- Carries a spirit level on the foot of a compass's bearing sight. The user looks almost horizontally, from -y, and must see the bubble while sighting.
- Datum: centre of its seat on the foot; x across, z up.
- Vial: glass, 8 mm across, 20 mm long, lying along x.
- Foot: flat, with M3 threads at x = ±18 mm.
- Room: a column begins at x = -25 mm, and a screw head at x = +35 mm. The foot runs from y = -7 to +9 mm.
- Only its own weight and light knocks load it. Salt spray, sun, -30 to +60 °C; non-magnetic.
- 300 a year.

A view from the side decides the shape: the metal must not stand in front of the bubble. The housing is therefore cut away over the middle 14 mm, right down to the vial's axis at z = 9 mm. The vial's lower half stays bedded, and 3 mm at each end remains fully enclosed.

It is milled from brass C360 bar; at 300 a year a pattern would save little on so small a block. The body is 27 mm long with a rounded top of 6 mm radius. An 8.5 mm bore leaves 0.5 mm on the diameter for cement. The bore enters from one end and stops 3.5 mm short of the other, so there is only one opening to close.

Lugs 4.5 mm thick make the base 44 × 12 mm, which clears the column by 3 mm. Countersunk holes at ±18 mm keep the screw heads below the lugs' faces.

The model, in CadQuery:

```python
"""Level housing. It is cut away down to the vial's axis, so that the sighting eye sees the bubble."""

import cadquery as cq

M2 = 2
M3 = 3
M4 = 4
CLEAR = {M2: 2.2, M3: 3.4, M4: 4.5}
SINK = {M2: 4.6, M3: 6.7}  # takes an ISO 2009 head just under the face
BEDDING = 0.5  # on the diameter: room for cement round the vial
LEVEL_L = 44
LEVEL_W = 12
LEVEL_LUG_T = 4.5
LEVEL_BODY_L = 27
LEVEL_AXIS = 9
VIAL_D, VIAL_L, WINDOW = 8, 20, 14
LEVEL_HOLES = [(x, 0) for x in (-18, 18)]

lugs = (
    cq.Workplane("XY")
    .box(LEVEL_L, LEVEL_W, LEVEL_LUG_T, centered=(True, True, False))
    .faces(">Z")
    .workplane()
    .pushPoints(LEVEL_HOLES)
    .cskHole(CLEAR[M3], SINK[M3], 90)
)

body = (
    cq.Workplane("YZ")
    .moveTo(-LEVEL_W / 2, 0)
    .lineTo(LEVEL_W / 2, 0)
    .lineTo(LEVEL_W / 2, LEVEL_AXIS)
    .threePointArc((0, LEVEL_AXIS + LEVEL_W / 2), (-LEVEL_W / 2, LEVEL_AXIS))
    .close()
    .extrude(LEVEL_BODY_L / 2, both=True)
)

window = cq.Workplane("XY", origin=(0, 0, LEVEL_AXIS)).box(
    WINDOW, 2 * LEVEL_W, LEVEL_W, centered=(True, True, False)
)

bore = (
    cq.Workplane("YZ", origin=(LEVEL_BODY_L / 2, 0, LEVEL_AXIS))
    .circle((VIAL_D + BEDDING) / 2)
    .extrude(-(LEVEL_BODY_L + VIAL_L) / 2)
)

result = lugs.union(body).cut(window).cut(bore)
```
